- Thumb latch that holds a removable dust bin in the rear of a robot.
- Datum: robot's centre, y rearward; z from the floor.
- Well in the bin: x ±10.2, y 146.6 to 158.5, z 49 to 70.2. Its rear wall is notched, x ±7.3, down to z 59.7. Behind y 156.1 a step raises its floor to z 51.5.
- A cover at z 70.2 stops upward travel; it has a gap of x ±5.4 behind y 159.5.
- Robot's rim: lower edge at z 74, inner face at y 162.3. The latch must catch behind it and snap past it as the bin slides forward.
- Spring: 5 across, at y 151.5, standing on z 49; 19.7 long at rest, 2.2 N.
- The docking station's face stands at y 167.
- A tug of 30 N on the closed bin must not break it.
- 60,000 a year.

The latch slides in a plastic well without grease and snaps thousands of times, which suits acetal. It is one injection moulding.

Pressed at its rear edge, a short slider would cock and jam. So a skirt with walls of 1.4 mm, 1.6 at the front, reaches down to z 52.8 and gives 17 mm of guided height. It also encloses three sides of the spring, which a small peg centres.

The hook rises to z 75.3 and overlaps the rim by 1.3 mm. The notch allows 3.5 mm of travel, so it clears with 2.2 mm to spare. Its front is a ramp of about 41°, which pushes the latch down as the bin slides home. The hook is 10 mm wide and 2.1 mm thick at its root. A tug of 30 N, 4.5 mm up, gives 18 MPa.

The ramp also pushes the slider rearward through its play in the well. With 0.4 mm of play and a hook 0.3 mm thicker at the rear, the hook's rear edge would come to about y 162.5, still 0.2 mm under the rim with the bin home, and the hook could fail to snap up; any tilt adds to that. So the slider fills the well to 0.2 mm at front and rear (y 146.8 to 158.3), and the hook's rear face stands at y 161.8. Pushed back, it comes to y 162.0, which is 0.3 mm clear of the rim; tilt takes about 0.1 mm of that. The skirt fills the well at the front only: its sides end at y 155.7, because its foot goes down to z 49.3 and has to pass the step in the well.

The thumb presses a 2 mm ledge that reaches out to y 166, still 1 mm short of the station.

CAD program (CadQuery, mm):

```python
"""Bin latch. Its skirt reaches down the well, so that it doesn't cock under the thumb or under the shell's rim."""

import cadquery as cq

WALL, DRAFT = 2, 0.6  # mouldings
RADIUS = 165
DECK = 74
BIN_TOP = 70.2
BIN_BACK = 160.5
LATCH_Y, LATCH_TRAVEL, LATCH_WELL, LATCH_RAMP = 151.5, 3.5, 49, (DECK - 0.3, DECK + 1.3)  # foot and top of the hook's lead-in
SPRINGS = {"latch": (0.45, 5, 9, 25, 19.7)}


def prism(x0, x1, y0, y1, start, end, r=0, draft=DRAFT):
    """A rectangle, full size at start and leaning in by draft toward end."""
    outline = cq.Sketch().rect(x1 - x0, y1 - y0)
    if r:
        outline = outline.vertices().fillet(r)
    return (
        cq.Workplane("XY", origin=((x0 + x1) / 2, (y0 + y1) / 2, start))
        .placeSketch(outline)
        .extrude(end - start, taper=draft)
    )


thumb, (foot, top) = BIN_TOP - 7, LATCH_RAMP
skirt_end = LATCH_WELL + LATCH_TRAVEL + 0.3
spring_top = LATCH_WELL + SPRINGS["latch"][4]

body = prism(-9.8, 9.8, LATCH_Y - 4.7, BIN_BACK - WALL - 0.2, thumb, BIN_TOP)  # with more play the hook could stay caught under the rim

# skirt: a wall and two legs
skirt = (
    prism(-9.8, 9.8, LATCH_Y - 4.7, LATCH_Y - 3.1, thumb, skirt_end)
    .union(prism(-9.8, -8.4, LATCH_Y - 4.7, BIN_BACK - 4.8, thumb, skirt_end))
    .union(prism(8.4, 9.8, LATCH_Y - 4.7, BIN_BACK - 4.8, thumb, skirt_end))
)

hook = (
    cq.Workplane("YZ")
    .polyline([
        (BIN_BACK - 0.8, BIN_TOP),
        (RADIUS - 3.2, BIN_TOP),
        (RADIUS - 3.25, top),
        (RADIUS - 3.4, top),
        (BIN_BACK - 0.76, foot),
    ])
    .close()
    .extrude(6, both=True)
    .intersect(prism(-5, 5, 150, 170, BIN_TOP, 80))
)

spring_post = (
    cq.Workplane("XY", origin=(0, LATCH_Y, spring_top))
    .circle(3.6 / 2)
    .extrude(thumb + 1.5 - spring_top, taper=DRAFT)
)

result = (
    body
    .union(skirt)
    .union(prism(-7, 7, BIN_BACK - 3, RADIUS - 2.5, thumb, BIN_TOP, r=1))
    .union(prism(-7, 7, BIN_BACK - 3, RADIUS + 1, thumb, thumb + WALL, r=1, draft=0))  # the thumb presses this ledge
    .union(hook)
    .cut(prism(-8.4, 8.4, LATCH_Y - 3.1, BIN_BACK - 3.8, thumb, spring_top))
    .cut(prism(-5.6, 5.6, LATCH_Y, RADIUS - 4, thumb, spring_top))
    .union(spring_post)
)
```
